Needed: the pinion on the motor shaft of a small servo.

- Motor: up to 16,000 rpm and 5.4 mN m at stall, reversing constantly.
- Shaft: 1.5 mm, with a knurl whose ridges measure 1.53 mm. It ends 2.5 mm above the deck.
- Mating wheel: 50 teeth, module 0.3, 20°, shift −0.4, 9.0 mm away, from 1.1 to 2.1 mm above the deck. It can float up by 0.25 mm. Total backlash is 0.055 mm, of which the wheel's teeth give 0.04 mm.
- The motor goes in from below with the pinion already on, through a 5.02 mm hole.
- Free height: from 0.3 to 2.9 mm above the deck.
- Yearly need: 100,000.

Centres of 9.0 mm with a 50-tooth wheel leave 10 teeth at module 0.3. Ten teeth would be undercut, so they are shifted by +0.4, close to the 0.41 that removes it fully. The tips then measure 3.84 mm and pass the 5.02 mm hole.

The tooth force is small: 5.4 mN m / 1.5 mm = 3.6 N. Brass is enough, and it lets the shaft's steel ridges bite in by 0.015 mm a side. The bore is a plain 1.5 mm, with a 0.1 mm lead-in at one end. Between bore and tooth root 0.5 mm of wall remains.

The length is 1.8 mm, flush with the shaft's end. That covers the 1.0 mm wheel with 0.4 mm over at each side, more than the wheel's float. The piece is turned from bar, its bore sized for the press fit, and hobbed.

The part in CadQuery (millimetres):

```python
"""Motor pinion, drawn upside down: z = 0 is its upper end, 2.5 above the deck, and the lead-in at z = 1.8 faces the motor."""

import math
import cadquery as cq

STAGE_1 = (0.3, 10, 50, 0.055)
PRESSURE_ANGLE, SHIFT, PINION_THINNING = 20, 0.4, 0.015  # the rest of the backlash comes off the wheel's teeth
EDGE = 0.1  # broken edge of small turned pieces
MOTOR_PINION_L = 1.8
MOTOR_SHAFT = 1.5


def tan(degrees):
    return math.tan(math.radians(degrees))


def cos(degrees):
    return math.cos(math.radians(degrees))


def tip_radius(module, teeth, shift):
    return module * (teeth / 2 + 1 + shift)


def tooth_gap(length, module, teeth, shift, backlash, angle=PRESSURE_ANGLE):
    """The room between two involute teeth, centred on x and open past the tips."""
    pitch = module * teeth / 2
    base, root, tip = pitch * cos(angle), pitch + module * (shift - 1.25), tip_radius(module, teeth, shift) + 0.02

    def flank(r, side):
        lean = math.acos(min(base / r, 1))
        tooth = (module * (math.pi / 2 + 2 * shift * tan(angle)) - backlash) / (2 * pitch) + tan(angle) - math.radians(angle) - math.tan(lean) + lean
        return r * math.cos(math.pi / teeth - tooth), side * r * math.sin(math.pi / teeth - tooth)

    radii = [base + (tip - base) * (k / 4) ** 1.5 for k in range(5)]
    return (
        cq.Workplane("XY")
        .moveTo(*flank(root, -1))
        .lineTo(*flank(base, -1))
        .spline([flank(r, -1) for r in radii[1:]], includeCurrent=True)
        .threePointArc((tip, 0), flank(tip, 1))
        .spline([flank(r, 1) for r in radii[-2::-1]], includeCurrent=True)
        .lineTo(*flank(root, 1))
        .threePointArc((root, 0), flank(root, -1))
        .close()
        .extrude(length)
    )


module, teeth = STAGE_1[:2]

# a turned blank, its through bore with a lead-in at its top
result = (
    cq.Workplane("XY")
    .circle(tip_radius(module, teeth, SHIFT))
    .circle(MOTOR_SHAFT / 2)
    .extrude(MOTOR_PINION_L)
    .faces(">Z")
    .edges(cq.selectors.RadiusNthSelector(0))
    .chamfer(EDGE)
)

# What the hob takes out; a tooth stands on x.
gap = tooth_gap(MOTOR_PINION_L, module, teeth, SHIFT, PINION_THINNING)
for k in range(teeth):
    result = result.cut(gap.rotate((0, 0, 0), (0, 0, 1), (k + 0.5) * 360 / teeth))
```
